Twenty small winches a year need a part that holds a 20 mm gearmotor across a plastic box. Zero is on the motor's axis in its mounting face, with x forward, z up and the motor on the +y side. The motor has a 7 mm boss, 1 mm high, and two M2 threads at x ±7.5. The box offers M2.5 threads at (±14, −16.8) in bosses whose tops are at z −12, a wall at y −20.5, and a stop block at x 11.2 to 17.5, y −10.3 to −4.5. A 17 mm spool comes as near as y −2.3, and a bearing housing shares the box screws. A sliding release must strike the part at x −12.5 to −8.1, z 3.3 to 4.8. The motor's shaft pulls forward with 149 N, with 0.7 N m of torque.

The spool leaves 2.3 mm in front of the motor, so the upright plate is 2 mm thick and the M2 screws are countersunk flush.

An L with one bend joins the upright to a foot on the bosses. The pull lies in the plane of the upright, where the plate is stiff. Just above the bend its section is 22 × 2 mm, and the stress is (149 × 10 + 700) / 161 = 14 MPa. The foot works harder, as the same load twists it between the bend and the screws: 3 × (149 × 11 + 700) / (22 × 2²) = 80 MPa in shear, if pull and torque add up. 5052-H32 yields at about 110 MPa in shear, so the foot holds with a margin of 1.4. This alloy also takes the 2 mm inside radius cold.

The foot widens to 35 mm only beyond y −10.5, which leaves the stop block its place beside the narrow part. The upright reaches x −11, so the release strikes 2.9 mm of plate. A 7.2 mm hole centres the motor's boss. The flat blank is laser-cut, which needs no tooling, then bent, drilled and countersunk.

The model, in OpenSCAD:

```openscad
// Motor bracket. Origin on the motor's axis, in the face that it seats on.

$fn = 96;
eps = 0.01;

SIDES = [-1, 1];
M2_CLEAR = 2.4;
M2_SINK = 4.5;
M25_CLEAR = 2.9;
SPOOL_Z = 19;
MOTOR_Y = -12.5;
MOTOR_PITCH = 15;
BRACKET_T = 2;
BRACKET_Z = 7;
BRACKET_W = 22;
FOOT_W = 35;
FOOT_Y = [-32.8, -23];
FOOT_PITCH = 28;
FOOT_HOLE_Y = -29.3;
BRACKET_CORNER = 3;
FOOT_CORNER = 2;
MOTOR_PILOT = 7.2;

foot = BRACKET_Z - SPOOL_Z;
near = FOOT_Y[0] - MOTOR_Y;
ears = FOOT_Y[1] - MOTOR_Y;
t = BRACKET_T;

function arc(centre, r, from, to, steps = 24) =
    [for (i = [0:steps])
        let (a = from + (to - from) * i / steps)
        centre + r * [cos(a), sin(a)]];

// Side view of the bent plate, as (y, z).
module bend() {
    centre = [-2 * t, foot + 2 * t];
    top = BRACKET_W / 2 + eps;
    polygon(concat(
        [[near, foot]],
        arc(centre, 2 * t, -90, 0),
        [[0, top], [-t, top]],
        arc(centre, t, 0, -90),
        [[near, foot + t]]
    ));
}

// Front view with the rounded top corners, as (x, z).
module front() {
    hull() {
        for (s = SIDES)
            translate([s * (BRACKET_W / 2 - BRACKET_CORNER), BRACKET_W / 2 - BRACKET_CORNER])
                circle(BRACKET_CORNER);
        translate([-BRACKET_W / 2, foot - eps])
            square([BRACKET_W, 1]);
    }
}

module foot_plate() {
    translate([0, (near + ears) / 2, foot])
        linear_extrude(t)
            offset(r = FOOT_CORNER) offset(delta = -FOOT_CORNER)
                square([FOOT_W, ears - near], center = true);
}

// Countersunk hole from z = 0 up through the plate.
module sunk_hole() {
    rotate_extrude()
        polygon([
            [0, -eps],
            [M2_SINK / 2 + eps, -eps],
            [M2_CLEAR / 2, (M2_SINK - M2_CLEAR) / 2],
            [M2_CLEAR / 2, t + eps],
            [0, t + eps]
        ]);
}

difference() {
    union() {
        intersection() {
            rotate([90, 0, 90])
                linear_extrude(BRACKET_W + 2 * eps, center = true)
                    bend();
            translate([0, eps, 0])
                rotate([90, 0, 0])
                    linear_extrude(-near + 2 * eps)
                        front();
        }
        foot_plate();
    }

    for (s = SIDES)
        translate([s * FOOT_PITCH / 2, FOOT_HOLE_Y - MOTOR_Y, foot - eps])
            cylinder(d = M25_CLEAR, h = t + 2 * eps);

    translate([0, -t, 0])
        rotate([-90, 0, 0]) {
            translate([0, 0, -eps])
                cylinder(d = MOTOR_PILOT, h = t + 2 * eps);
            for (s = SIDES)
                translate([s * MOTOR_PITCH / 2, 0, 0])
                    sunk_hole();
        }
}
```
